A sealed battery needs a one-way closure that releases gas between 10 and 25 kPa and shuts again while the pressure inside is still positive. The part sits on an upright plastic tube whose top is z = 0. The tube is 16 mm in bore and 19.5 mm outside at the top. It widens to 22 mm at z = -7 and then stays almost parallel down to a floor at z = -14.8 mm.

A porous disc lies 2.7 mm above the tube and limits any lift. The chamber round the tube is 30.5 mm across. The gas carries acid mist, and the surroundings range from -20 to 55 °C. 30,000 are needed a year.

A stretched rubber skirt can be seal and spring at once. EPDM of 50 Shore A withstands the acid mist and is compression moulded, parted at the skirt's edge so that no flash line crosses the sealing face.

The bore is 21 mm, so the 22 mm tube stretches it by about 5.3%, with the draft of both counted, and the middle of the 1.5 mm wall by about 4.9%. With a modulus near 2.3 MPa and an 11.25 mm radius there, the skirt grips at about 15 kPa. Gas above that lifts it, and its own stretch closes it again. The pressure depends on hardness and bore, so it has to be tested on moulded caps.

The skirt is 13 mm long. It grips the last 6 mm of its length on the parallel part of the tube and ends 1.8 mm above the floor, which leaves gas a way out. The 2 mm crown allows 0.7 mm of lift before it meets the disc, so the cap cannot blow off.

The model, in CadQuery:

```python
"""Valve cap. 50 Shore A, drawn at its free size. The crown lies on the seat at z = 0; the skirt seals by its own stretch."""

from math import radians, tan
import cadquery as cq

SKIRT_DRAFT = 0.5
CAP_BORE, CAP_WALL, CAP_SKIRT, CROWN_T = 21, 1.5, 13, 2  # the stretched skirt opens at 15 kPa, 11 to 19 by tolerance

slope = tan(radians(SKIRT_DRAFT))
bore_r = CAP_BORE / 2
outer_r = bore_r + CAP_WALL

cap = (
    cq.Workplane("XZ")
    .polyline([
        (0, 0),
        (bore_r - CAP_SKIRT * slope, 0),
        (bore_r, -CAP_SKIRT),
        (outer_r, -CAP_SKIRT),
        (outer_r - (CAP_SKIRT + CROWN_T) * slope, CROWN_T),
        (0, CROWN_T),
    ])
    .close()
    .revolve(360, (0, 0, 0), (0, 1, 0))
    .faces(">Z")
    .edges()
    .fillet(CAP_WALL)
)

result = cap
```
